A servo motor's shaft carries everything that turns. Positions are in mm from the mounting face, positive to the rear.

- Pinion: bore 19, from -40 to -0.5; key 6 × 6 × 20 at -14; M6 end screw.
- Lip seal 20 at 1 to 8. Bearing 20 × 47 × 14 from 10, which fixes the shaft both ways.
- Laminated core with end rings: bore 24, from 37 to 97; key 8 × 7 × 45 at 67.
- Bearing 17 × 40 × 12 from 116.
- Brake hub: bore 15, from 146 to 162; key 5 × 5 × 12 at 154; circlip behind.
- Resolver: bore 12, from 165 to 181; key 4 × 4 × 10 at 173, in line with the core's; M12 × 1 nut.
- Lip seal 10 at 188 to 195; encoder bore 10 up to 217, two set screws at 202.
- Loads: 1,280 N across at -34, 18 N m, 1,500 rpm; 3 kN endways in assembly.
- 400 a year.

The shaft is turned from 42CrMo4 bar and ground between centres, so that its fits share one axis. The thickest step is a 28 mm collar between front bearing and core, which gives both a shoulder. From there the seats get smaller towards each end, so each part slides over the seats beyond its own.

Bending is worst near the front bearing. In the 19 mm circlip groove, 1,280 N × 44 mm / 673 mm³ gives 84 MPa before the notch's effect, which this steel carries. The 3 kN push puts about 40 MPa on the 10 mm rear stub.

The core seat is 24.04 mm and runs 3.6 mm past the rear ring, because a stack of sheets never has an exact length. All four keyways lie on one side, which puts the resolver's in line with the core's. A flat 0.5 mm deep takes one of the encoder's two set screws, so that screw's burr can't jam the bore.

The model, in FreeCAD:

```python
"""Shaft."""

import math
import FreeCAD as App
import Part
from FreeCAD import Vector

LEAD_IN = 0.6
PITCH = {2.5: 0.45, 3: 0.5, 4: 0.7, 5: 0.8, 6: 1}
FRONT_BEARING = (20, 47, 14, 28.6)
REAR_BEARING = (17, 40, 12, 24.4)
FRONT_BEARING_Z, REAR_BEARING_Z = 10, 116
FRONT_CLIP = (19, 1.3, 1.2, 2.6, 4, 2, 3.6)
HUB_CLIP = (14.3, 1.1, 1, 2.2, 3.6, 1.7, 3.3)
BORE_CLIP_Z = FRONT_BEARING_Z + FRONT_BEARING[2]
FRONT_CLIP_Z = FRONT_BEARING_Z - FRONT_CLIP[2]
SHEET, SHEETS, STACK_Z = 0.5, 100, 42
STACK_L = SHEET * SHEETS
STACK_MIDDLE = STACK_Z + STACK_L / 2
CORE_BORE = 24
CORE_KEY = (8, 7, 45, 4, 3.3)  # DIN 6885 A: width, height, length, depth in the shaft and in the hub
RING_T = 5
CORE_SEAT_SPARE = 3.6  # the rear ring is pressed up to the core, whatever length its sheets add up to
HUB_Z = 146
HUB_L = 16
HUB_BORE = 15
HUB_KEY = (5, 5, 12, 3, 2.3)  # DIN 6885 A
RESOLVER_Z = 165
RESOLVER_L = 16
RESOLVER_BORE = 12
RESOLVER_KEY = (4, 4, 10, 2.5, 1.8)  # DIN 6885 A, in line with the core's key: it clocks the resolver to the magnets
LOCK_WASHER_T = 1
DRIVE_D, DRIVE_L, STUB_D, STUB_Z, SHAFT_END_Z = 19, 40, 10, 186.5, 217
COLLAR_SEAT_D, REAR_NECK_D, BRAKE_NECK_D, RELIEF_D, RELIEF_W = 28, 22, 16.8, 10.6, 2
SHRINK = 0.04
BEARING_FIT = 0.01
DRIVE_FIT = 0.01
SLIP = 0.03
KEY_FIT = 0.03  # the keyways are P9
FLAT_DEPTH, FLAT_L = 0.5, 6  # for the encoder's set screw
CENTRE_D = 2.5  # mouth of the rear centre hole
END_M, END_THREAD, END_DRILL, END_MOUTH = 6, 16, 21, 9.6  # centre DIN 332 D M6, which takes the pinion's screw
DRIVE_KEY, DRIVE_KEY_Z = (6, 6, 20, 3.5, 2.8), -14  # DIN 6885 A; it ends behind the teeth, whose rim is too thin for a keyway
SET_SCREW_Z = 202


def chamfered(profile):
    """The profile's points, with each corner that names a chamfer cut off."""
    points = []
    for k, (d, z, *size) in enumerate(profile):
        if not size:
            points.append((d, z))
            continue
        for other in (profile[k - 1], profile[(k + 1) % len(profile)]):
            share = size[0] / math.hypot((other[0] - d) / 2, other[1] - z)
            points.append((d + (other[0] - d) * share, z + (other[1] - z) * share))
    return points


def half_section(profile):
    """The face that, revolved about z, gives the profile."""
    points = [Vector(d / 2, 0, z) for d, z in chamfered(profile)]
    return Part.Face(Part.makePolygon(points + points[:1]))


def revolved(profile):
    """The solid of revolution about z that has the profile."""
    return half_section(profile).revolve(Vector(0, 0, 0), Vector(0, 0, 1), 360)


def keyway(width, length, height, y, z):
    """A round-ended slot along z, with its floor at y and its middle at z."""
    r = width / 2
    low, high = z - length / 2 + r, z + length / 2 - r
    a, b = Vector(-r, y, low), Vector(-r, y, high)
    c, d = Vector(r, y, high), Vector(r, y, low)
    outline = Part.Wire([
        Part.LineSegment(a, b).toShape(),
        Part.Arc(b, Vector(0, y, high + r), c).toShape(),
        Part.LineSegment(c, d).toShape(),
        Part.Arc(d, Vector(0, y, low - r), a).toShape(),
    ])
    return Part.Face(outline).extrude(Vector(0, height, 0))


CORE_FROM, CORE_TO = STACK_Z - RING_T, STACK_Z + STACK_L + RING_T
THREAD_Z = RESOLVER_Z + RESOLVER_L + LOCK_WASHER_T
KEYWAYS = {  # key, its seat's diameter, its middle
    "pinion": (DRIVE_KEY, DRIVE_D, DRIVE_KEY_Z),
    "core": (CORE_KEY, CORE_BORE, STACK_MIDDLE),
    "brake": (HUB_KEY, HUB_BORE, HUB_Z + HUB_L / 2),
    "resolver": (RESOLVER_KEY, RESOLVER_BORE, RESOLVER_Z + RESOLVER_L / 2),
}
HUB_CLIP_Z = HUB_Z + HUB_L
SHAFT_STEPS = [
    (DRIVE_D + DRIVE_FIT, 0, 0.8),
    (FRONT_BEARING[0] + BEARING_FIT, BORE_CLIP_Z, 0.2),
    (COLLAR_SEAT_D, CORE_FROM, 0.3),
    (CORE_BORE + SHRINK, CORE_TO + CORE_SEAT_SPARE, LEAD_IN),
    (REAR_NECK_D, REAR_BEARING_Z, 0.3),
    (REAR_BEARING[0] + BEARING_FIT, REAR_BEARING_Z + REAR_BEARING[2] + 1, 0),
    (BRAKE_NECK_D, HUB_Z, 0.3),
    (HUB_BORE - SLIP, RESOLVER_Z, 0.3),
    (RESOLVER_BORE - SLIP, THREAD_Z - RELIEF_W, 0),
    (RESOLVER_BORE, STUB_Z, LEAD_IN),  # M12 x 1
    (STUB_D - SLIP, SHAFT_END_Z, 0.8),
]
SHAFT_GROOVES = [
    (FRONT_CLIP[0], FRONT_CLIP_Z, FRONT_CLIP[1]),
    (HUB_CLIP[0], HUB_CLIP_Z + HUB_CLIP[2] - HUB_CLIP[1], HUB_CLIP[1]),
    (RELIEF_D, THREAD_Z - RELIEF_W, RELIEF_W),
]


def shaft_profile():
    profile, start = [], -DRIVE_L
    for d, end, edge in SHAFT_STEPS:
        lead = (edge,) if edge else ()
        profile += [(d, start, *lead), (d, end)] if start < CORE_FROM else [(d, start), (d, end, *lead)]
        start = end
    return [(0, -DRIVE_L), *profile, (0, SHAFT_END_Z)]


shaft = revolved(shaft_profile())
for d, z, width in SHAFT_GROOVES:
    shaft = shaft.cut(revolved([(d, z), (COLLAR_SEAT_D, z), (COLLAR_SEAT_D, z + width), (d, z + width)]))
for z, facing, mouth in ((-DRIVE_L, -1, END_MOUTH), (SHAFT_END_Z, 1, CENTRE_D)):
    depth = mouth / 2 / math.tan(math.radians(30))
    shaft = shaft.cut(Part.makeCone(mouth / 2, 0, depth, Vector(0, 0, z), Vector(0, 0, -facing)))
for radius, depth in (((END_M - PITCH[END_M]) / 2, END_DRILL), (END_M / 2, END_THREAD)):
    shaft = shaft.cut(Part.makeCylinder(radius, depth, Vector(0, 0, -DRIVE_L)))
for (width, height, length, depth, _), seat, z in KEYWAYS.values():
    shaft = shaft.cut(keyway(width - KEY_FIT, length, height, seat / 2 - depth, z))
flat_corner = Vector(-STUB_D / 2, STUB_D / 2 - FLAT_DEPTH, SET_SCREW_Z - FLAT_L / 2)
shaft = shaft.cut(Part.makeBox(STUB_D, STUB_D, FLAT_L, flat_corner))

result = shaft
Part.show(result)
```
